Main body of a 38 kg sewer crawler, holding its wheel drive dry at 10 m of water. 150 a year. Weight is welcome, for grip. Datum: centre of the middle axle; x across, y aft, z up, in mm.

- Side covers seat at x ±50, y ±186, z ±36, and carry axles at y -150, 0 and 150; the rear ones reach in to x 18.65.
- Each side: nine gears, 40.5 across, 37.5 apart on z 0, at x 39 to 49. The six idlers turn on 8 mm pins.
- Two 32 mm motors lie along y at x ±17, z 0, and come out from below. Their bracket hangs by M5 screws at (±29.5, 113) and 4 mm dowels at (±29.5, 121).
- An 80 mm camera tube rests above, axis at z 60, from the front to y 38.
- A rear housing sits on z 36 from y 50 to 247, with M5 screws at x ±45, y 67, 170 and 238. It brings 2,200 N of rearward pull.
- Rear fittings: M16 x 1 at (±24, z 4), M20 x 1 at (0, z -20).
- A belly plate closes the underside at z -36, x ±50, y -186 to 247, with 16 M4 screws.
- Inside, a drive board hangs from the bay's roof by M3 screws at x ±26, y -161, -110 and -67. The ledges at z 27, which also hold the motor bracket, take M3 screws for the fuse at (29.3, 200) and the supply socket at (-29.3, 178), and an M4 screw for the earth at (-29.3, 207).

The body must be heavy, tight and full of pockets, so I sand cast it in brass CC754S and mill the bay, gear cases, trough, seats, threads and sealing faces. The motors clear the bay by 1 mm at the sides and 0.5 mm above, closer than a sand casting holds. At 150 a year a pattern is enough tooling.

One bay, 68 mm wide and open below, takes both motors. A gear case is sunk 12 mm into each side. The 4 mm wall left between case and bay holds the pressed idler pins; the covers support their outer ends.

An 81 mm trough in the top gives the tube 0.5 mm all round. It leaves 3 mm over the bay, the thinnest broad wall against the water. That roof is flat below and hollowed above, so it bends as a plate, and it thickens to both sides. Even a strip 3 mm thick throughout, resting loose across the 68 mm bay, would bear 0.098 x 68² / 8 = 57 N mm per mm of length at 10 m of water. That is 38 N/mm², against a proof stress of about 80. The drill points of the front housing screws' holes end 2.9 mm above the gear cases.

Front and rear walls are 16 mm, which gives the rear fittings long threads. Side, belly and top joints each have a groove 1.5 mm deep for 2 mm cord, a squeeze of a quarter. The screws lie outside these grooves, in blind holes, so they need no seals. Aft of the covers the body widens to 112 mm, flush with them.

CAD program (build123d, mm):

```python
"""Hull."""

import math
from collections import namedtuple
from functools import cache
from build123d import *

PITCH = {1.6: 0.35, 2: 0.4, 2.5: 0.45, 3: 0.5, 4: 0.7, 5: 0.8, 6: 1, 8: 1, 10: 1.5, 16: 1, 20: 1, 28: 1, 44: 1}  # M8, and M16 and over, are fine threads
GROOVE = {2: (2.7, 1.5), 1.5: (2, 1.15)}  # O-ring cord: width and depth of its groove
PRESS = 0.02
POINT = 0.3  # a 118 degree drill's point, in diameters
X, Y, Z = Vector(1, 0, 0), Vector(0, 1, 0), Vector(0, 0, 1)
SIDES = (1, -1)  # left, right
TYRE_D = 220
AXLE_Z, AXLE_PITCH = TYRE_D / 2, 150
AXLE_YS = (-AXLE_PITCH, 0, AXLE_PITCH)
HULL_W = 50
HULL_H = 36
NOSE_Y = -186
TAIL_Y = 247
COVER_T = 6
BODY_W = HULL_W + COVER_T
BAY_W, BAY_Y, BAY_ROOF, BAY_LOFT, LOFT_Y = 34, (-170, 231), 16.5, 27, 58  # motor bay
HATCH_W, HATCH_Y = 24.5, 61.5  # opening under the rear housing
CASE_X, CASE_Y, CASE_H, CASE_R = 38, 172, 22, 8  # gear case: floor, half length, half height, corners
TROUGH_GAP, TROUGH_END, TROUGH_RUNOUT = 0.5, 40, 8
COVER_SCREWS = [(y, z) for y in (-180, -112.5, -37.5, 37.5, 112.5, 180) for z in (-30.5, 30.5)]
BELLY_SCREWS = [(s * 44.5, y) for y in range(-150, 226, 75) for s in SIDES] + [(s * 22, y) for y in (-180, 241) for s in SIDES]
CASE_SEAL = (-CASE_Y - 2.7, CASE_Y + 2.7, -CASE_H - 2.7, CASE_H + 2.7, CASE_R + 2.7)
BELLY_SEAL = (-37.4, 37.4, BAY_Y[0] - 3.4, BAY_Y[1] + 3.4, 13.9)
HOUSING_SEAL = (-37.4, 37.4, 54.5, 235.5, 9)
REAR_CAMERA_AT = (24, 4)
REAR_CAMERA_L = 30
SONDE_AT = (-24, 4)
INLET_Z = -20
GEAR_M = 1.5
GEAR_TEETH = 25
GEAR_YS = [i * GEAR_M * GEAR_TEETH for i in range(-4, 5)]
IDLER_YS = [y for y in GEAR_YS if y not in AXLE_YS]
IDLER_SEAT = 7.97
CIRCLIP_ROOM = (27, 2.2)
PINION_BEARINGS = (24.5, 42.5)
BRACKET_POST = 29.5
BRACKET_DOWEL = (4, 16)
BRACKET_DOWEL_Z = 4.5
BRACKET_SCREW_Z = 12.5
BRACKET_Y = AXLE_PITCH - PINION_BEARINGS[0]
HOUSING_SCREWS = [(s * 45, y, seat) for y, seat in ((67, 49), (170, 59), (238, 59)) for s in SIDES]
CAMERA_Z = 170
TUBE_D = 80
BOARD_Y = -114
BOARD_HOLES = [(x, y) for x in (-26, 26) for y in (-47, -4, 47)]
LEDGE_X = 29.3
FUSE_AT, EARTH_AT, SUPPLY_AT = (LEDGE_X, 200), (-LEDGE_X, 207), (-LEDGE_X, 178)  # screws in the loft's ledges
Round = namedtuple("Round", "size")
Bevel = namedtuple("Bevel", "size")
CUT = Mode.SUBTRACT


def spot(at, out, x_dir=None):
    """A place whose z points out of the metal."""
    return Plane(origin=at, z_dir=out, x_dir=x_dir).location


def on_top(points, z):
    return [Pos(*p, z) for p in points]


def underneath(points, z):
    return [spot((*p, z), -Z) for p in points]


def outline(points, plane=Plane.XY):
    """A face through (u, v) points; a Round or Bevel after the two numbers breaks that corner."""
    corners, path = [Vector(*p[:2]) for p in points], []
    for before, corner, after, point in zip(corners[-1:] + corners, corners, corners[1:] + corners[:1], points):
        a, b = (before - corner).normalized(), (after - corner).normalized()
        half = math.radians(a.get_angle(b)) / 2
        if len(point) == 2:
            path.append([corner])
        elif isinstance(point[2], Bevel):
            path.append([corner + a * point[2].size, corner + b * point[2].size])
        else:
            back, rise = point[2].size / math.tan(half), point[2].size * (1 / math.sin(half) - 1)
            path.append([corner + a * back, corner + (a + b).normalized() * rise, corner + b * back])
    with BuildSketch(plane) as sketch:
        with BuildLine():
            for here, following in zip(path, path[1:] + path[:1]):
                if len(here) > 1:
                    Line(*here) if len(here) == 2 else ThreePointArc(*here)
                if (here[-1] - following[0]).length > 1e-6:
                    Line(here[-1], following[0])
        make_face()
    return sketch.sketch


def rect(u0, u1, v0, v1, radius=0):
    return [(u, v, Round(radius)) if radius else (u, v) for u, v in ((u0, v0), (u1, v0), (u1, v1), (u0, v1))]


def mirrored(half):
    """An outline from its +u half."""
    return half + [(-p[0], *p[1:]) for p in reversed(half)]


def prism(axis, start, end, points, mode=Mode.ADD):
    """Extrudes an outline along X (points y, z), Y (x, z) or Z (x, y)."""
    plane = Plane.YZ if axis == X else Plane.XZ if axis == Y else Plane.XY
    extrude(outline(points, plane.offset(start * plane.z_dir.dot(axis))), end - start, dir=axis, mode=mode)


def turn(points, mode=Mode.ADD):
    """Revolves (diameter, z) points about Z."""
    revolve(outline([(p[0] / 2, *p[1:]) for p in points], Plane.XZ), Axis.Z, mode=mode)


@cache
def turned(*points):
    with BuildPart() as body:
        turn(points)
    return body.part


def put(body, places, mode=Mode.ADD):
    with Locations(*places):
        add(body, mode=mode)


def bore(places, *steps, over=0, lead=0):
    """A stepped hole with flat floors: (diameter, depth), widest first."""
    points, top = [(0, over)], over
    for d, depth in steps:
        points += [(d, -top if top != over else over), (d, -depth)]
        top = depth
    if lead:
        points[1:2] = [(steps[0][0] + 2 * lead, 0), (steps[0][0], -lead)]
    put(turned(*points, (0, -top)), places, CUT)


def tapped(places, size, reach, over=0):
    """A blind thread for a screw that enters by reach, with run-out for the tap and the drill."""
    core, spare = size - PITCH[size], round(1.5 * PITCH[size] + 0.2, 1)
    thread, hole = reach + spare, reach + 2 * spare
    put(turned((0, over), (size, over), (size, -thread), (core, -thread), (core, -hole), (0, -hole - POINT * core)), places, CUT)


def grown(loop, by):
    return rect(loop[0] - by, loop[1] + by, loop[2] - by, loop[3] + by, loop[4] + by)


def seal_groove(place, loop, cord, depth=None):
    """An O-ring groove in a face, along a rounded rectangle or round a ring's bore."""
    width, depth = GROOVE[cord][0], depth or GROOVE[cord][1]
    with BuildPart() as groove:
        if isinstance(loop, tuple):
            prism(Z, -depth, 0, grown(loop, width / 2))
            prism(Z, -depth, 0, grown(loop, -width / 2), CUT)
        else:
            turn(rect(loop + cord - width, loop + cord + width, -depth, 0))
    put(groove.part, [place], CUT)


def outward(side, x, y, z=0):
    """On the body, looking out of that side, with its own x toward the tail."""
    return spot((side * x, y, z), X * side, Y)


def on_tail(x, z):
    return spot((x, TAIL_Y, z), Y, Z)


BRACKET_SCREWS, BRACKET_DOWELS = ([(s * BRACKET_POST, BRACKET_Y - z) for s in SIDES] for z in (BRACKET_SCREW_Z, BRACKET_DOWEL_Z))
TROUGH_D, TROUGH_AT = TUBE_D + 2 * TROUGH_GAP, (0, 0, CAMERA_Z - AXLE_Z)

with BuildPart() as hull:
    prism(Z, -HULL_H, HULL_H, mirrored([(HULL_W, NOSE_Y), (HULL_W, 0.3 - NOSE_Y), (BODY_W, 0.3 - NOSE_Y), (BODY_W, TAIL_Y, Round(8))]))
    trough = turned((0, NOSE_Y), (TROUGH_D, NOSE_Y), (TROUGH_D, TROUGH_END + TROUGH_RUNOUT, Round(TROUGH_RUNOUT)), (0, TROUGH_END + TROUGH_RUNOUT))
    put(trough, [spot(TROUGH_AT, Y, Z)], CUT)
    # motor bay, open below; the hatch leads up into the rear housing
    prism(Z, -HULL_H, BAY_ROOF, rect(-BAY_W, BAY_W, *BAY_Y, 10.5), CUT)
    prism(Z, BAY_ROOF, BAY_LOFT, rect(-BAY_W, BAY_W, LOFT_Y, BAY_Y[1], 10.5), CUT)
    prism(Z, BAY_LOFT, HULL_H, rect(-HATCH_W, HATCH_W, HATCH_Y, BAY_Y[1], 5.5), CUT)
    seal_groove(spot((0, 0, -HULL_H), -Z, -X), BELLY_SEAL, 2)
    seal_groove(Pos(0, 0, HULL_H), HOUSING_SEAL, 2)
    tapped(underneath(BELLY_SCREWS, -HULL_H), 4, 6.2)
    tapped(on_top([p[:2] for p in HOUSING_SCREWS], HULL_H), 5, 7)
    bore(on_top(BRACKET_SCREWS, HULL_H), (5, HULL_H - BAY_LOFT))  # M5
    bore(on_top(BRACKET_DOWELS, HULL_H), (BRACKET_DOWEL[0] - PRESS, HULL_H - BAY_LOFT), lead=0.3)
    bore(on_top([EARTH_AT], HULL_H), (4, HULL_H - BAY_LOFT))  # M4
    bore(on_top([FUSE_AT, SUPPLY_AT], HULL_H), (3, HULL_H - BAY_LOFT))  # M3
    tapped(underneath([(x, BOARD_Y - y) for x, y in BOARD_HOLES], BAY_ROOF), 3, 4.4)
    # a gear case on each side
    for s in SIDES:
        prism(X, s * CASE_X, s * HULL_W, rect(-CASE_Y, CASE_Y, -CASE_H, CASE_H, CASE_R), CUT)
        seal_groove(outward(s, HULL_W, 0), CASE_SEAL, 2)
        tapped([outward(s, HULL_W, y, z) for y, z in COVER_SCREWS], 4, 6.2)
        bore([outward(s, CASE_X, y) for y in IDLER_YS], (IDLER_SEAT, CASE_X - BAY_W), lead=0.3)
        bore([outward(s, CASE_X, y) for y in AXLE_YS[:2]], CIRCLIP_ROOM)
        bore([outward(s, CASE_X, AXLE_PITCH)], (CIRCLIP_ROOM[0], CASE_X - BAY_W))
    bore([on_tail(*at) for at in (REAR_CAMERA_AT, SONDE_AT)], (16, REAR_CAMERA_L))  # M16 x 1
    bore([on_tail(0, INLET_Z)], (20, TAIL_Y - BAY_Y[1]))  # M20 x 1

result = hull.part
```
